An idler wheel guides the front of a robot's track and passes the track's motion to a sprocket bolted on its outer face. Distances run outward from the body's side wall.
- Axle: two 608 bearings (8x22x7), near faces at 2 and 19 mm, with a 10 mm tube between their inner rings.
- Track belt: from 5 to 40 mm, 16 lugs to the turn at 13.3 mm pitch, band 1.4 mm thick. Lugs are 6 mm high, 10 mm wide at the root and 5 at the tip, with a 1.2 mm blend at the root; both ends slope at 45 degrees over 4 mm.
- Sprocket: face at 40.4 mm, bore 28.4 mm; four M3 screws on a 20.5 mm radius enter 4.6 mm.
- Landing load 150 N; belt pull 12 N in normal use.
- The wheel must not touch the wall.
- Dry, dusty floors; 80 pieces a year.

Printing with the axis upright makes the rim and pockets round without support, and PETG is tough enough for a landing. The wheel stands on its inner face; both bearing seats are then sized on the mill.

A hub of 29 mm holds the bearings. The land between the seats is 10 mm, the same as the tube between the inner rings, so clamping the axle does not load the balls sideways. That needs both outer rings to stand flat on the land. The shoulder nearer the wall overhangs its seat in the print, so it needs a slope beneath it. A slope that began at the shoulder itself would leave only 0.16 mm flat, less than the ring's 0.3 mm corner. The print's slope therefore starts 1.2 mm lower, at 6.2 mm from the inner face, and the mill cuts it away to a flat shoulder at 7.4 mm, 1.16 mm wide. The program draws the milled wheel; its PRINT_SLOPE, set to 1.2, gives the print.

The 16 pockets have 0.3 mm of play at the lugs' flanks and tips, and 2.6 mm of rim beneath them. Sharp edges at the mouths would bite 0.17 mm into the blends at the lugs' roots, and the belt would ride on them. The blends reach 0.67 mm past such an edge, so both long edges of each mouth have a chamfer 0.7 mm wide and 0.6 mm deep. That leaves 1.3 mm of rim between two pockets for the band to lie on. Cones close both ends of the pockets and match the lugs' slopes, so the belt centres itself without tall flanges.

Four spokes, 9.6 mm wide, join hub and rim. They stand where the sprocket's screws are, so each insert has solid material round it. A 28.2 mm spigot, 2 mm high, centres the sprocket and leaves the screws only to clamp. The inner face starts 1.6 mm off the wall.

CAD program (build123d, mm):

```python
"""Front wheel. Its inner face lies on z = 0, 1.6 mm off the body's side wall, and +z points outward.

The X constants are measured from the robot's middle; the wall lies at BODY_X."""

from math import pi
from build123d import *

PITCH = 13.3  # as fitted; the belts are urethane rubber of 95 Shore A, pressed in a mould since the shop prints nothing soft
WHEEL_TEETH = 16
TIP_TEETH = 12
BAND = 1.4  # thickness, about the pitch line
LUG_ROOT = 10
LUG_TIP = 5
LUG_H = 6
LUG_RAMP = 4  # the main belt's lugs slope at both ends, which centres it on its wheels
LUG_PLAY = 0.3
MOUTH_W, MOUTH_H = 0.7, 0.6  # chamfer at the pockets' mouths, which clears the blends at the lugs' roots
MAIN_X, MAIN_W = 60, 35  # inner edge and width
WHEEL_R, TIP_R = (teeth * PITCH / (2 * pi) for teeth in (WHEEL_TEETH, TIP_TEETH))  # pitch radii
BODY_X = 55
PRESS = 0.08
LEAD_IN = 0.5
INSERT_D = 4
RIM_R = 24.3  # inside of the wheels' rims
SPOKE_W, SIDE_PLAY = 9.6, 0.4
FRONT_WHEEL_X = 56.6
WHEEL_END_X = MAIN_X + MAIN_W + SIDE_PLAY
WHEEL_HUB_R, SPIGOT_D, SPIGOT_H = 14.5, 28.2, 2
SPROCKET_SCREW_R = 20.5
B608 = (8, 22, 7, 12.5)
SHORT_SPACER = 2
LONG_SPACER = 10
BEARING_XS = [BODY_X + SHORT_SPACER, BODY_X + SHORT_SPACER + B608[2] + LONG_SPACER]  # in the front wheels
WHEEL_SEATS = (BEARING_XS[0] + B608[2] - FRONT_WHEEL_X, BEARING_XS[1] - FRONT_WHEEL_X)  # their shoulders, from the inner face
PRINT_SLOPE = 0  # as milled; 1.2 for the print, where it carries the first shoulder until the mill cuts it flat
MAX = (Align.CENTER, Align.CENTER, Align.MAX)


def outline(points, plane=Plane.XY):
    with BuildSketch(plane) as sketch:
        with BuildLine():
            Polyline(*points, close=True)
        make_face()
    return sketch.sketch


def spin(points, mode=Mode.ADD):
    """Revolves an outline of (radius, z) about Z."""
    revolve(outline(points, Plane.XZ), Axis.Z, mode=mode)


def bore(d, depth, mouth=LEAD_IN):
    """A hole that goes down from each active location, with a chamfer or countersink at its mouth."""
    Cylinder(d / 2, depth, align=MAX, mode=Mode.SUBTRACT)
    Cone(d / 2, d / 2 + mouth, mouth, align=MAX, mode=Mode.SUBTRACT)


def toothed_disc(pitch_r, teeth, turn=0):
    """A wheel's section: the band lies on it, and the lugs drop into its pockets."""
    seat, root, tip = pitch_r - BAND / 2, LUG_ROOT / 2 + LUG_PLAY, LUG_TIP / 2 + LUG_PLAY
    floor = seat - LUG_H - LUG_PLAY
    edge, wide = (seat**2 - root**2) ** 0.5, root + MOUTH_W  # the round rim lies lower at a pocket's mouth than at its middle
    neck = edge - MOUTH_H
    narrow = tip + (root - tip) * (neck - floor) / (seat - floor)
    pocket = outline([(pitch_r, -wide), (pitch_r, wide), (edge, wide), (neck, narrow), (floor, tip), (floor, -tip), (neck, -narrow), (edge, -wide)])
    with BuildSketch() as disc:
        Circle(seat)
        with PolarLocations(0, teeth, turn):
            add(pocket, mode=Mode.SUBTRACT)
    return disc.sketch


def main_rim(inner_x):
    """The rim of a main wheel whose inner face lies at inner_x. Cones close the pockets at both ends."""
    seat, width = WHEEL_R - BAND / 2, WHEEL_END_X - inner_x
    floor, slope, land = seat - LUG_H - LUG_PLAY, LUG_RAMP - 0.1, 1
    inner_run, outer_run = MAIN_X - inner_x + slope, SIDE_PLAY + slope  # from each face to where the pockets are full depth
    inner_r, outer_r = (min(floor + run - land, seat) for run in (inner_run, outer_run))
    bore_r = inner_r - 4
    with BuildPart() as rim:
        extrude(toothed_disc(WHEEL_R, WHEEL_TEETH), width)
        spin([(0, 0), (inner_r, 0), (inner_r, floor + inner_run - inner_r), (floor - 1, inner_run + 1), (0, inner_run + 1)])
        spin([(0, width), (outer_r, width), (outer_r, width - land), (floor - 1, width - outer_run - 1), (0, width - outer_run - 1)])
        spin([(0, 0), (bore_r, 0), (RIM_R, bore_r - RIM_R), (RIM_R, width), (0, width)], Mode.SUBTRACT)
    return rim.part


def spokes(points, width, count=4):
    """Spokes with the side outline (radius, z), the first at 45 degrees."""
    for k in range(count):
        extrude(outline(points, Plane.XZ.rotated((0, 0, 45 + k * 360 / count))), width / 2, both=True)


width, rim = WHEEL_END_X - FRONT_WHEEL_X, main_rim(FRONT_WHEEL_X)
seat, lip = (B608[1] - PRESS) / 2, B608[1] / 2 - 1.2
first, second = WHEEL_SEATS
mouth, top = second + B608[2], width + SPIGOT_H
with BuildPart() as wheel:
    add(rim)
    spin([(seat + LEAD_IN, 0), (WHEEL_HUB_R, 0), (WHEEL_HUB_R, width), (SPIGOT_D / 2, width), (SPIGOT_D / 2, top - LEAD_IN),
          (SPIGOT_D / 2 - LEAD_IN, top), (seat + LEAD_IN, top), (seat + LEAD_IN, mouth + LEAD_IN), (seat, mouth), (seat, second),
          (lip, second), (lip, first), (seat, first - PRINT_SLOPE), (seat, LEAD_IN)])  # hub with two 608 seats
    spokes([(WHEEL_HUB_R - 1.5, 0), (RIM_R + 6, 0), (RIM_R + 1, 5), (RIM_R + 1, width), (WHEEL_HUB_R - 1.5, width)], SPOKE_W)
    with PolarLocations(SPROCKET_SCREW_R, 4, 45), Locations((0, 0, width)):
        bore(INSERT_D, 7, 0.3)

result = wheel.part
```
